A gear motor under a fixed plate turns a plastic disc above it. This part joins the two. Take heights from the plate's top face.

The motor shaft is 8 mm across and ends 12.5 mm up, with a flat 3 mm from its axis. The disc has a 12.1 mm bore and lies between 14.5 and 17 mm up. It rests on the plate, not on this part, and must be able to rise 0.5 mm. Two 3.3 mm holes, 9 mm either side of the axis, take bought spring pins, 3 mm across and 10 mm long. A 36 mm washer, held by an M4 screw, keeps the disc from coming off. Under the disc there is room to radius 20 mm, but only to 15 mm in the lowest 4 mm, where the heads and washers of the motor's screws stand on the plate.

Torque is 1.8 N m in both directions, at 12 rpm. We need 20,000 a year.

With 1.8 N m shared by two pins 18 mm apart, each carries 1.8 / 0.018 = 100 N. Steel holds the pressed-in pins and small threads, and a free-cutting grade suits turning from bar. The bore and spigot are cut in one chucking, so they run true.

The body is 25 mm across, which leaves 2 mm of metal outside the pin holes. The 8.02 mm bore is 11 mm deep, and its end sits on the shaft's end. That fixes all heights without adjustment: the shoulder comes to 13.5 mm and the spigot's top to 17.5 mm. The disc thus has 1 mm free below and 0.5 mm above, while the washer clamps on the spigot alone.

An M4 thread in the end takes the washer's screw. A second M4 thread, from the side, takes a set screw that bears on the shaft's flat.

The part in CadQuery (millimetres):

```python
"""Hub. z = 0 is its lower face, 1.5 mm above the plate's top face."""

import cadquery as cq

HUB_D, HUB_H, HUB_BORE, HUB_BORE_DEEP, HUB_EDGE = 25, 12, 8.02, 11, 0.5  # it sits on the end of the shaft
SPIGOT_D = 12
SPIGOT_H = 4
SET_SCREW_Z = 5.5
PINS = [(0, 9), (0, -9)]
PIN_D = 3

hub = (
    cq.Workplane("XY")
    .circle(HUB_D / 2)
    .extrude(HUB_H)
    .faces(">Z")
    .workplane()
    .circle(SPIGOT_D / 2)
    .extrude(SPIGOT_H)
    .faces("<Z or >Z")
    .edges()
    .chamfer(HUB_EDGE)
)
hub = hub.faces("<Z").workplane(origin=(0, 0, 0)).hole(HUB_BORE, HUB_BORE_DEEP)
hub = hub.faces(">Z").workplane(origin=(0, 0, 0)).hole(4)  # M4
hub = hub.faces(">Z").workplane(origin=(0, 0, 0)).pushPoints(PINS).hole(PIN_D)

set_screw = cq.Workplane("YZ", origin=(0, 0, SET_SCREW_Z)).circle(4 / 2).extrude(HUB_D)  # M4
hub = hub.cut(set_screw)

result = hub
```
